A short circuit drives the outer winding of a transformer coil outward with about 0.4 MPa for an instant, and this part, the outermost of the coil, has to help hold it. The winding measures 228 × 232 mm outside with corners of 59.5 mm radius and is 280 mm tall, with a 20 mm insulating collar flush with it at each end. The next coil's winding is 12 mm away and has the same part round it, cooling air should pass between them, and leads are taped to the front; 900 are needed a year, for service in hot air.

Something pulled tight round the coil does this with the least thickness, so the band is resin-glass tape wound directly over the winding. Steel would be strong too, but a closed metal hoop round a transformer limb is a shorted turn.

Taken alone, without help from the copper, the band would carry 0.4 × 228 / 2 = 46 N for each millimetre of height. At 1 mm thick that is 46 MPa, a modest stress for glass fibre laid along the pull. The flat sides can still bow, and there the copper's own stiffness has to help.

One millimetre on each coil leaves 10 mm between neighbours for air. The band is 320 mm tall, so it covers both collars as well and ties them to the winding. It also gives the taped leads a smooth insulating face. Varnish seals it with the rest of the coil.

CAD program (FreeCAD, mm):

```python
"""Coil band."""

import FreeCAD as App
import Part
from FreeCAD import Vector

LIMB = 110
STACK = 114
WINDING_H = 280
COLLAR = 20
WEDGE_T, FORMER_T, BUILD, DUCT, BARRIER_T, BAND_T = 2, 3, 16, 20, 2, 1  # from the limb outward
COIL_H = WINDING_H + 2 * COLLAR
SECONDARY_AT = WEDGE_T + FORMER_T  # each layer's distance from the limb
DUCT_AT = SECONDARY_AT + BUILD
PRIMARY_AT = DUCT_AT + DUCT + BARRIER_T


def rounded_block(length, width, height, corner):
    """A block centred on the z axis, with its upright edges rounded."""
    block = Part.makeBox(length, width, height, Vector(-length / 2, -width / 2, 0))
    upright = [e for e in block.Edges if abs(e.CenterOfMass.z - height / 2) < 1e-4]
    return block.makeFillet(corner, upright)


def frame(length, width, band, thickness, corner):
    """A band of even width round an opening of length x width."""
    outer = rounded_block(length + 2 * band, width + 2 * band, thickness, corner + band)
    opening = rounded_block(length, width, thickness, corner)
    return outer.cut(opening)


distance = PRIMARY_AT + BUILD
thickness = BAND_T
height = COIL_H

result = frame(LIMB + 2 * distance, STACK + 2 * distance, thickness, height, distance + 0.5)
Part.show(result)
```
